- One pin on which two neighbouring fingers of a child's prosthetic hand turn, 80° each, dry.
- Measured along the pin from the palm's outer face: finger slots at 3.5 to 9.5 mm and 17.5 to 23.5; palm between and beyond them. The last cheek steps back at 27.5, and the hole must not break out there.
- In each slot runs a tongue 5.4 wide, grooved round its rim down to 5.2 mm radius. The palm's cheeks have a radius of 6. All bores are cut to suit the pin.
- In a grip the cords lift the tongues, so they bear on the pin's underside.
- A 25 N knock on one fingertip puts 151 N on the pin, along the hand.
- It goes in from the outer face by hand, must not turn, and comes out with a small blade that reaches its inner end from below.
- 50 a year.

A 5 mm shank leaves 2.5 mm of tongue between its bore and the groove. The pin has to hold itself in a blind hole, so it needs a spring, and the spring must stay out of the load.

In a grip the tongues do not bear on the upper side, so the latch lies there: 9.3 mm long, 0.9 thick, with a barb that catches 0.65. Going in strains it about 1.5 × 0.9 × 0.65 / 8.1² = 1.3%. The stout lower half runs on through the second tongue into the last cheek. There 151 N over the 6 mm slot gives at most 227 N mm, or 29 MPa on about 7.8 mm³.

At 26.3 mm the pin ends 2.8 mm inside the last cheek. Its barb is steep behind, so that only a blade frees it. An oblong head, 6.4 across and 1.3 long, stops it turning. It is printed solid in PLA, lying on a flat, with the beads along shank and latch. The latch then hangs 2.3 - 1.2 = 1.1 mm above the bed, so it is printed on support, which is picked out afterwards.

The part in FreeCAD (millimetres):

```python
"""Long knuckle pin, from the palm's outer face along +x. As fitted, +y is up and +z points to the fingertips."""

import math
import FreeCAD as App
import Part
from FreeCAD import Vector

PLAY = 0.3                   # on a pin's diameter in its seat, beside a tongue, and behind a barb
GAP = 0.4                    # round a part that swings
FAR = 100                    # through all
shank, under, over, head_d, head_l = 5, 2.3, 2.6, 6.4, 1.3
PIN_NOSE = 0.5
LATCH_T, BARB_LAND = 0.9, 0.5
SLIT_FILLET, BACK_FILLET = 0.25, 1               # at a latch's root
latch_length, barb_length, ramp, floor, back = 9.3, 1.2, 0.2, 0, 1.7
ledge, catch, width, taper = 2.2, 0.65, 2.4, 0.2
FLANK, FLANK_SLOPE = 0.7, 50                     # the stout side rises so far past the axis on both sides of the latch
length = 26.3

X = Vector(1, 0, 0)


def tan(degrees):
    return math.tan(math.radians(degrees))


def prism(points, direction):
    return Part.Face(Part.makePolygon(points + points[:1])).extrude(direction)


def headed_pin(length):
    """Along +x, lying on a flat: an oblong head and a round shank with a chamfered nose."""
    # the seams are turned to where the flat and the latch's channel cut them away
    body = Part.makeCylinder(shank / 2, length - PIN_NOSE - head_l, Vector(head_l, 0, 0), X).rotated(Vector(), X, 180)
    nose = Part.makeCone(shank / 2, shank / 2 - PIN_NOSE, PIN_NOSE, Vector(length - PIN_NOSE, 0, 0), X).rotated(Vector(), X, -90)
    head = Part.makeCylinder(head_d / 2, head_l, Vector(), X)
    slab = Part.makeBox(FAR, FAR, under + over, Vector(-FAR / 2, -FAR / 2, -under))
    return body.multiFuse([nose, head]).common(slab)


def latch_arm(end):
    """The arm of a latch on the +y side of a pin that ends at end, with a fillet on both sides of its root."""
    root, tip_x, inner = end - latch_length, end - barb_length, back - LATCH_T
    heel, nape = (root, inner - taper), (root - SLIT_FILLET, back)
    top = back + 2 * BACK_FILLET
    outline = [(root - GAP, 0), (root, 0), heel, (tip_x, inner), (tip_x, back), nape, (nape[0], top), (root - GAP, top)]
    arm = prism([Vector(x, y, -width / 2) for x, y in outline], Vector(0, 0, width))
    for corner, radius in ((heel, SLIT_FILLET), (nape, BACK_FILLET)):
        middle = Vector(corner[0], corner[1], 0)
        edge = min(arm.Edges, key=lambda e: e.CenterOfMass.distanceToPoint(middle))
        arm = arm.makeFillet(radius, [edge])
    return arm


def latch_barb(end):
    """Its barb: a lead-in, a land and the catching face, rounded to pass the bores."""
    face, inner, crest = end - barb_length, back - LATCH_T, ledge + catch
    outline = [(face, inner), (end, inner + PLAY / 2), (end, ledge - PLAY / 2), (face + BARB_LAND, crest + 0.01), (face, crest + 0.01), (face - ramp, back)]
    barb = prism([Vector(x, y, -width / 2) for x, y in outline], Vector(0, 0, width))
    return barb.common(Part.makeCylinder(ledge, FAR, Vector(-FAR / 2, catch, 0), X))


side = head_d + 1
block = Part.makeBox(length, side, side, Vector(0, -side / 2, -side / 2))

# the channel into which the latch springs, between the two flanks
root = length - latch_length
floor_z = (width + PLAY) / 2
half = [(floor, floor_z), (FLANK, floor_z + (FLANK - floor) / tan(FLANK_SLOPE)), (FLANK, shank), (shank, shank)]
outline = [(y, -z) for y, z in half] + half[::-1]
channel = prism([Vector(root, y, z) for y, z in outline], Vector(latch_length, 0, 0))
channel = channel.makeFillet(SLIT_FILLET, [e for e in channel.Edges if e.CenterOfMass.x < root + 0.01])

pin = block.cut(channel).fuse(latch_arm(length)).removeSplitter()
pin = pin.common(headed_pin(length))
pin = pin.fuse(latch_barb(length)).removeSplitter()

result = pin
Part.show(result)
```
